At the front of a robot's hollow elbow housing, a carrier is needed that holds a reducer on its outer face and a gear case with motor on its inner face, 8 mm apart, with the cables passing through the middle. Taking the reducer's axis as centre, the housing's opening is a half circle of 49 mm radius above, narrows to 95.6 mm wide at 51 mm below, where its two corners are rounded to 7 mm, and ends in a bowed edge 62 mm below, with M4 threads at (y, z) = (±44, 0), (±22, 38) and (±42, −45); the reducer has a 54 mm pilot 6 mm long, eight M3 screws on 74 mm and, midway between two of them, a 4 mm dowel at 36.5 mm above centre, and the gear case a 54 mm spigot 1.5 mm long and M4 screws at y = ±25, z = 24.5 and −44. The forearm's rim turns 1 mm in front of the outer face. A blocked forearm loads the carrier with 39 N m of twist and 56 N m of tilt, and 600 are made a year.

Reducer and gear case must share one axis, or the gears between them run off their centres. So one 54 mm bore goes right through the plate and takes the reducer's pilot from one side and the case's spigot from the other: 6 + 1.5 mm of the 8.

The outline locates the piece in the housing with 0.08 mm of play all round. Outline, bore and holes are milled in one set-up from 7075-T6 plate, so they stay true to each other. The inner edge has a 0.4 mm chamfer to lead it in.

The tilt pulls the most loaded M3 screw with 4 × 56 / (8 × 0.074) = 380 N. It reaches 5 mm into its thread, in a strong alloy. The six M4 heads sink 4.2 mm into counterbores, so they don't stand out of the outer face.

The part in build123d (millimetres):

```python
"""Bulkhead in the housing's nose. The reducer's axis is x, with y across and z up; the outer face is at x = 80, the inner one at x = 72."""

import math
from collections import namedtuple
from build123d import *

Holes = namedtuple("Holes", "kind side level spots d depth through", defaults=(False,))
SIDES = {"+X": (1, 0, 0), "-X": (-1, 0, 0), "+Y": (0, 1, 0), "-Y": (0, -1, 0), "+Z": (0, 0, 1), "-Z": (0, 0, -1)}
PITCH = {2.5: 0.45, 3: 0.5, 4: 0.7, 5: 0.8, 8: 1.25}
CLEAR = {3: 3.4, 4: 4.5, 5: 5.5, 8: 9}
DRILL_POINT = 140
TAP_RUN_OUT = 3  # pitches drilled under a blind thread
LEAD_IN = 0.4
SLIP_HOLE = {3: 3.02, 4: 4.02}  # reamed holes for dowels that slide in, by the dowel's diameter


def ring(d, count, start=0):
    return [(d / 2 * math.cos(a), d / 2 * math.sin(a)) for a in (math.radians(start + 360 * k / count) for k in range(count))]


def grid(us, vs):
    return [(u, v) for u in us for v in vs]


def both(size, middle=0):
    return (middle - size, middle + size)


Reducer = namedtuple("Reducer", "size flange_d flange_t pcd screws screw body_d length pilot pilot_t floor spline_r race_r out_pcd out_screws out_screw out_pilot shaft shaft_length bore grams")
SIZE_20 = Reducer(20, 93, 7, 82, 8, 4, 72, 24.5, 67, 13.5, -8.5, 25.5, 27, 32, 8, 5, 20, 10, 22, 0, (600, 24, 1, 230, 125))
SIZE_17_HOLLOW = Reducer(17, 80, 20, 74, 8, 3, 62, 36, 54, 6, 0.8, 21.5, 29, 52, 8, 4, 40, 25, 26, 21, (490, 26, 1, 290, 145))
SIZE_11 = Reducer(11, 54, 3, 47, 4, 3, 40, 25, 20, 0.5, 0.8, 14, 15, 20, 6, 3, 10, 6, 6, 0, (115, 7, 0.3, 58, 27))
SIZE_8 = Reducer(8, 44, 3, 37.5, 4, 3, 30, 25, 20, 3, 0.8, 10, 10.5, 13, 4, 3, 5, 5, 0, 0, (72, 2.4, 0.2, 28, 11))
Dowels = namedtuple("Dowels", "d length case output")
DOWELS = {
    20: Dowels(4, 10, ring(SIZE_20.pcd, 1), ring(42, 2)),
    17: Dowels(4, 10, ring(73, 1, 90), ring(SIZE_17_HOLLOW.out_pcd, 1, 180)),
    11: Dowels(3, 6, ring(SIZE_11.pcd, 1), ring(21, 1)),
    8: Dowels(3, 6, ring(SIZE_8.pcd, 1, 135), ring(15.4, 1)),
}


def case_spots(unit):
    return ring(unit.pcd, unit.screws, 180 / unit.screws if unit.shaft_length else 0)


NOSE_LENGTH = 80
NOSE_R = 51
CHIN_SIDE, CHIN_DEPTH, CHIN_CORNER, CHIN_DRAFT = 52, 64, 9, 1.2
BULKHEAD_T, BULKHEAD_RIM, BULKHEAD_PLAY = 8, 2, 0.08
BULKHEAD_X = NOSE_LENGTH - BULKHEAD_T
BULKHEAD_SCREWS = ring(88, 6)[:4] + grid(both(42), [-45])
CASE_SCREWS = grid(both(25), (24.5, -44))
DOG_FOOT = 34
DOG_FOOT_Z = (-60.5, -47)
DOG_CORNER = 3
DOG_FLOOR, DOG_SCREWS = NOSE_LENGTH - 3.8, grid(both(12.5), [-53])
BULKHEAD_HOLES = [
    Holes("bore", "+X", NOSE_LENGTH, [(0, 0)], SIZE_17_HOLLOW.pilot, BULKHEAD_T, True),
    Holes("tap", "+X", NOSE_LENGTH, case_spots(SIZE_17_HOLLOW), 3, BULKHEAD_T, True),
    Holes("tap", "+X", NOSE_LENGTH, CASE_SCREWS, 4, BULKHEAD_T, True),
    Holes("drill", "+X", NOSE_LENGTH, BULKHEAD_SCREWS, CLEAR[4], BULKHEAD_T, True),
    Holes("mill", "+X", NOSE_LENGTH, BULKHEAD_SCREWS, 7.6, 4.2),
    Holes("ream", "+X", NOSE_LENGTH, DOWELS[17].case, SLIP_HOLE[4], BULKHEAD_T, True),
]
DOG_SEAT_HOLES = [Holes("drill", "+X", DOG_FLOOR, DOG_SCREWS, CLEAR[4], DOG_FLOOR - BULKHEAD_X, True)]


def seat(side, level, u=0, v=0):
    """A place on a face, with z pointing out of it."""
    point = [u, v]
    point.insert("XYZ".index(side[1]), level)
    return Plane(point, x_dir=(0, 1, 0) if side[1] == "X" else (1, 0, 0), z_dir=SIDES[side]).location


def seats(side, level, spots):
    return [seat(side, level, *spot) for spot in spots]


def prism(outline, axis, start, end, mode=Mode.ADD, taper=0, frame=Location()):
    """Extrudes a sketch, drawn in the other two coordinates, along X, Y or Z."""
    plane = {"X": Plane.YZ.offset(start), "Y": Plane.XZ.offset(-start), "Z": Plane.XY.offset(start)}[axis]
    way = Vector(SIDES[("+" if end > start else "-") + axis])
    way = (frame * Pos(way)).position - frame.position
    extrude(frame * (plane * outline), abs(end - start), dir=way, taper=taper, mode=mode)


def polygon(corners):
    """A sketch through corners (u, v), or (u, v, radius) where they are rounded."""
    with BuildSketch(mode=Mode.PRIVATE) as outline:
        points = [corner[:2] for corner in corners]
        area = sum(a[0] * b[1] - a[1] * b[0] for a, b in zip(points, points[1:] + points[:1]))
        Polygon(*points[:: 1 if area > 0 else -1], align=None)
        for corner in corners:
            if len(corner) > 2:
                fillet(outline.vertices().sort_by_distance((*corner[:2], 0))[0], corner[2])
    return outline.sketch


def pad(size, corner, spots=((0, 0),)):
    """A sketch of rectangles with round corners."""
    with BuildSketch(mode=Mode.PRIVATE) as outline:
        with Locations(*spots):
            RectangleRounded(*size, corner)
    return outline.sketch


def turned(profile, places=(Location(),), mode=Mode.ADD):
    """Revolves corners (radius, z) about the z axis of each place."""
    solid = revolve(Plane.XZ * polygon(profile), Axis.Z, mode=Mode.PRIVATE)
    add([place * solid for place in places], mode=mode)


def point_length(d):
    return d / 2 / math.tan(math.radians(DRILL_POINT / 2))


def pilot_drill(kind, d, depth):
    """Diameter and full-size depth of the drill that goes ahead of a tap or reamer."""
    if kind == "tap":
        return d - PITCH[d], depth + TAP_RUN_OUT * PITCH[d]
    return (round(d) - 0.2, depth + 1) if kind == "ream" else (d, depth)


def hole(places, kind, d, depth, through=False):
    """Cuts one kind of hole at each place; seats and dowel holes get their lead-in."""
    r = d / 2
    mouth = [(r + LEAD_IN, 0), (r, -LEAD_IN)] if kind in ("bore", "ream") else [(r, 0)]
    drill, reach = pilot_drill(kind, d, depth)
    if through or kind in ("bore", "mill"):
        floor = [(0, -depth)]
    else:
        floor = [(drill / 2, -depth), (drill / 2, -reach)] * (drill < d) + [(0, -reach - point_length(drill))]
    turned([(0, 0), *mouth, (r, -depth), *floor], places, Mode.SUBTRACT)


def holes(patterns):
    for h in patterns:
        hole(seats(h.side, h.level, h.spots), h.kind, h.d, h.depth, h.through)


def chin_outline(inset, top=0):
    """The square lower half of the nose, which holds the motor and its pinion."""
    half, foot, side = NOSE_R - inset, NOSE_R - CHIN_DRAFT - inset, CHIN_SIDE - 0.6 * inset
    with BuildSketch(mode=Mode.PRIVATE) as outline:
        with BuildLine():
            Polyline((foot, -side), (half, 0), (-half, 0), (-foot, -side))
            ThreePointArc((-foot, -side), (0, inset - CHIN_DEPTH), (foot, -side))
        make_face()
        fillet(outline.vertices().group_by(Axis.Y)[0], CHIN_CORNER - inset)
        if top:
            Rectangle(3 * NOSE_R, -2 * top, mode=Mode.SUBTRACT)
    return outline.sketch


def crown_outline(half, height):
    """The round upper half of the nose."""
    with BuildSketch(mode=Mode.PRIVATE) as outline:
        with BuildLine():
            if half == height:
                CenterArc((0, 0), half, 0, 180)
            else:
                add(Edge.make_ellipse(half, height, start_angle=0, end_angle=180))
            Line((-half, 0), (half, 0))
        make_face()
    return outline.sketch


def nose_outline(inset):
    with BuildSketch(mode=Mode.PRIVATE) as outline:
        add([chin_outline(inset), crown_outline(NOSE_R - inset, NOSE_R - inset)])
    return outline.sketch


def dog_foot(play, open_end=0):
    low, high = DOG_FOOT_Z[0] - open_end, DOG_FOOT_Z[1]
    return pad((DOG_FOOT - play, high - low), DOG_CORNER, [(0, (low + high) / 2)])


dog = False

with BuildPart() as bulkhead:
    prism(nose_outline(BULKHEAD_RIM + BULKHEAD_PLAY), "X", BULKHEAD_X, NOSE_LENGTH)
    chamfer(bulkhead.faces().sort_by(Axis.X)[0].edges(), LEAD_IN)
    holes(BULKHEAD_HOLES)
    if dog:
        prism(dog_foot(0, 2 * DOG_CORNER), "X", DOG_FLOOR, NOSE_LENGTH, Mode.SUBTRACT)
        holes(DOG_SEAT_HOLES)

result = bulkhead.part
```
